- Stands upright behind a soldering iron and carries the cylinder that lowers the solder needle.
- Datum: base's top face, below the iron's axis; x to the right. Front face 62 mm behind that axis.
- Base: cross slot 48 × 5.5 mm, centred at x 2; screws from below.
- Twin-rod cylinder on the rear face: 42 mm wide, lower end at height 75, two M3 screws at x −68 and −34, height 103. Its carrier moves below it.
- A disc, 21 mm across, at x 0, height 88, and a 6 mm needle at height 72 pass through the stand and sink by 15 mm as set, or by 20 mm at the cylinder's full stroke.
- An M3 screw from above stops the disc at the top.
- A 4 mm air tube passes at x 16, height 101, and is clamped.
- The iron's arm sweeps over the stand, down to height 122.
- Load: 94 N upwards on the cylinder, 13.5 mm behind the stand's middle.
- 300 a year.

One 10 mm plate of aluminium 6061 can do everything here, because what it carries either bolts to its faces or passes through it. It is milled in outline and anodised.

The window is 38 mm wide and reaches from height 29 to 103. It leaves the disc 0.5 mm on its right and lets disc and needle sink freely. The 7 mm bar above it holds the stop screw's thread. A second M3 thread from above clamps the air tube in its 4.1 mm hole.

At 110 mm the plate ends below the sweeping arm, with room for the heads of both upright screws. The left side is cut away below the cylinder, and the foot is 46 mm wide for two M5 threads.

Below the cylinder, the narrowest place is the 7.4 mm strip between window and cut-away. If it carried the 94 N alone, bending would stay under 50 MPa, well within the alloy's strength.

CAD program (CadQuery, mm):

```python
"""Nozzle stand.

x counts from the machine's middle, 101 mm to the right of the iron's axis,
y backwards from the stand's front face, z up from the base's top face.
"""

import cadquery as cq

PITCH = {3: 0.5, 4: 0.7, 5: 0.8, 6: 1, 8: 1.25, 28: 1}
IRON_X = -101
STAND_T = 10
STAND_H = 110
STAND_BOLTS = (-115, -87)
STAND_OUTLINE = [(-78, 0), (-78, STAND_H), (-174, STAND_H), (-174, 55), (-158, 55), (-124, 16), (-124, 0)]
WINDOW = [(-128, 29), (-90, 29), (-90, 103), (-128, 103)]
TWIN_X = -152
TWIN_Z = 75
TWIN_PITCH = 34
TWIN_BOLT_Z = 28
BLOW_X = -85
BLOW_Z = 101
BLOW_D = 4


def tapped(body, plane, points, m, depth):
    return (
        body.copyWorkplane(cq.Workplane(plane))
        .pushPoints(points)
        .hole(m, depth)
        .pushPoints(points)
        .hole(m - PITCH[m], depth + 3 * PITCH[m])
    )


def span(size, middle=0):
    return middle - size / 2, middle + size / 2


outline = (
    cq.Workplane("XZ")
    .polyline(STAND_OUTLINE)
    .close()
    .extrude(-STAND_T)
    .edges("|Y")
    .edges(cq.selectors.BoxSelector((-160, 0, 10), (-120, STAND_T, 60)))
    .fillet(6)
)
window = (
    cq.Workplane("XZ")
    .polyline(WINDOW)
    .close()
    .extrude(-STAND_T)
    .edges("|Y and >Z")
    .fillet(12)
    .edges("|Y and <Z")
    .fillet(4.5)  # round corners
)

stand = (
    outline.cut(window)
    .copyWorkplane(cq.Workplane("XZ"))
    .pushPoints([(x, TWIN_Z + TWIN_BOLT_Z) for x in span(TWIN_PITCH, TWIN_X)])
    .hole(3, STAND_T)
    .pushPoints([(BLOW_X, BLOW_Z)])
    .hole(BLOW_D + 0.1, STAND_T)
    .copyWorkplane(cq.Workplane("XY", origin=(0, STAND_T / 2, STAND_H)))
    .pushPoints([(x, 0) for x in (IRON_X, BLOW_X)])
    .hole(3, STAND_H - BLOW_Z)
)
underside = cq.Plane(origin=(0, STAND_T / 2, 0), xDir=(1, 0, 0), normal=(0, 0, -1))
stand = tapped(stand, underside, [(x, 0) for x in STAND_BOLTS], 5, 12)

result = stand
```
